A thin steel strip covers the slot of a linear slide. Where the carriage passes, the strip has to rise and slide over it. This part carries the strip at each end of the carriage, so that it doesn't scrape on steel.

Its seat is a flat steel floor with two holes, 2.5 mm in diameter, 6.5 mm deep and 8 mm apart, in a line across the strip. The hole centres are 6 mm from the carriage's end. The strip is stainless, 0.1 mm thick and at least 23 mm wide; it bends over the part on a radius of 21 to 23 mm, depending on the slide. A plastic cover lies above, 3.1 to 6.5 mm from the floor depending on the slide.

The strip runs at up to 600 mm/s and presses lightly. There is some grease, and little dust. The same part serves three slide sizes, 3,200 pieces a year in all. It should go in by hand, without tools.

Sliding contact with steel and 3,200 pieces a year point to moulded acetal: low friction, and no machining.

The shoe is 15 mm long across the strip and 6 mm wide along it. Its top is crowned, 1.5 mm high in the middle and 0.9 at the rims. That is a radius of about 7.8 mm, tighter than the strip's 21, so the strip touches the crest and never a rim. Under the lowest cover, 1.6 mm remains above the crest.

Two pegs of 2.3 mm drop into the 2.5 mm holes and stop the shoe turning. They need neither glue nor a press fit: the strip holds the shoe down, and at 6 mm the pegs are longer than the 5 mm it could rise under the highest cover. They taper by 1° for the mould and have chamfered tips to find the holes. The tool parts under the shoe.

The model, in CadQuery:

```python
"""Deflector. A crowned shoe that lifts the strip over the carriage. The strip bears on it, and its pegs are too long to come out under the cover."""

import math
import cadquery as cq

DRAFT = 1


class DEFLECTOR:
    long = 15
    wide = 6
    high = 1.5
    rim = 0.9
    peg = 2.3
    peg_length = 6
    pegs = 8


SIDES = (-1, 1)

d = DEFLECTOR
peg = cq.Solid.makeCone(
    d.peg / 2,
    d.peg / 2 - d.peg_length * math.tan(math.radians(DRAFT)),
    d.peg_length,
    dir=cq.Vector(0, 0, -1),
)
deflector = (
    cq.Workplane("XZ")
    .moveTo(-d.wide / 2, d.rim)
    .lineTo(-d.wide / 2, 0)
    .lineTo(d.wide / 2, 0)
    .lineTo(d.wide / 2, d.rim)
    .threePointArc((0, d.high), (-d.wide / 2, d.rim))
    .close()
    .extrude(d.long / 2, both=True)
)
pegs = (
    cq.Workplane("XY")
    .pushPoints([(0, s * d.pegs / 2) for s in SIDES])
    .eachpoint(lambda loc: peg.moved(loc))
)
deflector = deflector.union(pegs).faces("<Z").edges().chamfer(0.3)

result = deflector
```
